This is the outer cloth of the right half of a padded hip belt, and the piece that takes the pull of its pocket, strap and closure. The belt carries a worn frame that loads this side with about 60 N.

Distances run forward from the belt's back edge, heights up from its lowest point:
- a socket pocket, centred at 87 mm, with both wings reaching 26 mm back from there, from 77 to 115 mm high;
- a 50 mm rear strap, centred 103 mm high, sewn over the first 42 mm;
- a hook patch on the inner face, from 414 to 570 mm, 52 to 102 mm high.

The front middle of the wearer is at 454 mm; beyond it this half overlaps the left one. The wearer must be able to bend at the hip. Expect outdoor work, dust and washing. Yearly need: 1,000.

The pocket, the strap and the front closure all pull on this cloth, so it is one piece from back to front with no seam across the load. It is 2 mm polyester fabric, cut on a steel-rule die.

The back edge is 86 mm high over its rounded corners, and the 50 mm strap is sewn across its upper part. The cloth grows to about 110 mm at the pocket, which leaves material below it to spread the frame's load. Over the side of the hip the upper edge dips to 99 mm. Further forward the lower edge rises from 0 to 38 mm, which clears the thigh when the wearer bends.

Past the front middle the cloth runs on for 136 mm. The hook patch ends 116 mm past the middle, so 20 mm of plain cloth is left as an edge to grip when opening the belt. Corners of 36 mm radius at that end keep it from catching and peeling.

The model, in CadQuery:

```python
"""Right belt cover, curved as it is worn. The back edge is at x = 0 and the lowest point at y = 0; heights run toward -y, and the wearer is on the +z side."""

from math import ceil, cos, degrees, radians, sin, tan
import cadquery as cq


def outline(corners):
    """The closed outline with rounded corners (x, y, radius)."""
    points = [cq.Vector(x, y) for x, y, r in corners]
    wire = cq.Workplane("XY")
    for k, (point, (x, y, r)) in enumerate(zip(points, corners)):
        a = (points[k - 1] - point).normalized()
        b = (points[(k + 1) % len(points)] - point).normalized()
        half = a.getAngle(b) / 2
        start, end = point + a * (r / tan(half)), point + b * (r / tan(half))
        middle = point + (a + b).normalized() * (r / sin(half) - r)
        wire = wire.lineTo(start.x, start.y) if k else wire.moveTo(start.x, start.y)
        wire = wire.threePointArc(middle, end)
    return wire.close()


def curled(face, angle, radius, thick):
    """A face that starts at x = 0, wrapped over one bend: the part of a tube that a wedge of its outline cuts out."""
    half = radians(angle) / 2
    inner, outer = radius, radius + thick

    def seen(edge, depth):
        flat = edge.positions([k / 8 for k in range(9)])
        points = [cq.Vector(depth * tan(p.x / radius - half), p.y, -depth) for p in flat]
        run = flat[-1] - flat[0]
        if edge.geomType() == "LINE" and min(abs(run.x), abs(run.y)) < 1e-6:
            return cq.Edge.makeLine(points[0], points[-1])
        return cq.Edge.makeSpline(points, parameters=list(range(9)))

    def wall(a, b):
        if a.geomType() == "LINE":
            corners = [a.startPoint(), a.endPoint(), b.endPoint(), b.startPoint()]
            return cq.Face.makeFromWires(cq.Wire.makePolygon(corners, close=True))
        return cq.Face.makeRuledSurface(a, b)

    edges = face.outerWire().Edges()
    near, far = [[seen(edge, depth) for edge in edges] for depth in (0.8 * inner * cos(half), outer + 1)]
    walls = [wall(a, b) for a, b in zip(near, far)]
    ends = [cq.Face.makeFromWires(cq.Wire.assembleEdges(end)) for end in (near, far)]
    wedge = cq.Solid.makeSolid(cq.Shell.makeShell(walls + ends))
    tube = cq.Workplane("XZ").circle(outer).circle(inner).extrude(200, both=True)
    return (
        tube.intersect(cq.Workplane(obj=wedge))
        .rotate((0, 0, 0), (0, 1, 0), -angle / 2)
        .translate((0, 0, radius))
    )


def bent(path, blank, thick):
    """The flat blank, its top at z = 0, bent over a path of runs (mm) and bends (angle, radius) that fold toward +z."""
    steps = []
    for step in path:
        if isinstance(step, tuple):
            count = ceil(step[0] / 80)
            steps += [(step[0] / count, step[1])] * count
        else:
            steps.append(step)

    s, lies, parts = 0, cq.Location(), []
    for step in steps:
        bend = isinstance(step, tuple)
        length = length_of([step])
        strip = cq.Workplane("XY").box(length, 400, 10, centered=(False, True, True)).translate((s, 0, 0))
        part = blank.intersect(strip).translate((-s, 0, 0))
        if bend:
            angle, radius = step
            part = curled(part.faces(">Z").val(), angle, radius, thick)
            then = (
                cq.Location((0, 0, radius))
                * cq.Location((0, 0, 0), (0, 1, 0), -angle)
                * cq.Location((0, 0, -radius))
            )
        else:
            then = cq.Location((length, 0, 0))
        parts += [solid.moved(lies) for solid in part.solids().vals()]
        s, lies = s + length, lies * then
    return parts[0].fuse(*parts[1:], glue=True, tol=1e-5).clean()


def length_of(path):
    return sum(step[1] * radians(step[0]) if isinstance(step, tuple) else step for step in path)


SOCKET_X = 197
SOCKET_Y = 68
SOCKET_D = 15

THIN_WEB = 1
BELT_CLOTH = 2
BELT_START = 48
BELT_CORNER = 35
BELT_CORNER_R, BELT_HIP, BELT_FRONT_Y, BELT_FRONT_R = 25, (24, 14), -104, 700
BELT_END = 26
POCKET_THICK = 2
POCKET_R = (SOCKET_D + POCKET_THICK) / 2
BELT_LEAD = [BELT_START, (BELT_CORNER, BELT_CORNER_R), sum(BELT_HIP)]
AT_SOCKET = cq.Plane(
    origin=(SOCKET_X, SOCKET_Y, 0),
    xDir=(cos(radians(BELT_CORNER)), -sin(radians(BELT_CORNER)), 0),
    normal=(-sin(radians(BELT_CORNER)), -cos(radians(BELT_CORNER)), 0),
)


def belt_path(front_r, past):
    """Round the hip into the front's arc, and on past the middle."""
    hip = AT_SOCKET.toWorldCoords((BELT_HIP[1], 0, BELT_CLOTH + POCKET_THICK / 2 + POCKET_R))
    reach = hip - cq.Vector(0, BELT_FRONT_Y + BELT_FRONT_R, 0)
    radius = (front_r ** 2 - reach.Length ** 2) / (2 * (front_r + reach.dot(AT_SOCKET.zDir)))
    left = degrees((reach + AT_SOCKET.zDir * radius).getAngle(cq.Vector(0, -1, 0)))
    path = [*BELT_LEAD, (180 - BELT_CORNER - left, radius), (left + degrees((past - BELT_END) / front_r), front_r), BELT_END]
    return path, length_of(path) - past


OVER_PATH, OVER_MIDDLE = belt_path(BELT_FRONT_R + BELT_CLOTH + 2 * THIN_WEB, 140)
BELT_TOP = [(0, 128, 35), (50, 131, 60), (100, 120, 150), (180, 98, 120), (240, 102, 200), (330, 117, 300)]
BELT_BOTTOM = [(0, 42, 30), (90, 12, 200), (160, 0, 200), (245, 0, 120), (330, 26, 300)]


def belt_outline(middle, past, low, high, r):
    return [*BELT_BOTTOM, (middle, 40, 340), (middle + past, low, r), (middle + past, high, r), (middle, 122, 340), *reversed(BELT_TOP)]


OVER_OUTLINE = belt_outline(OVER_MIDDLE, 136, 24, 112, 36)

# The blank for the right side is mirrored in its XZ plane.
blank = outline(OVER_OUTLINE).extrude(-BELT_CLOTH).mirror("XZ")

result = cq.Workplane(obj=bent(OVER_PATH, blank, BELT_CLOTH)).solids()
```
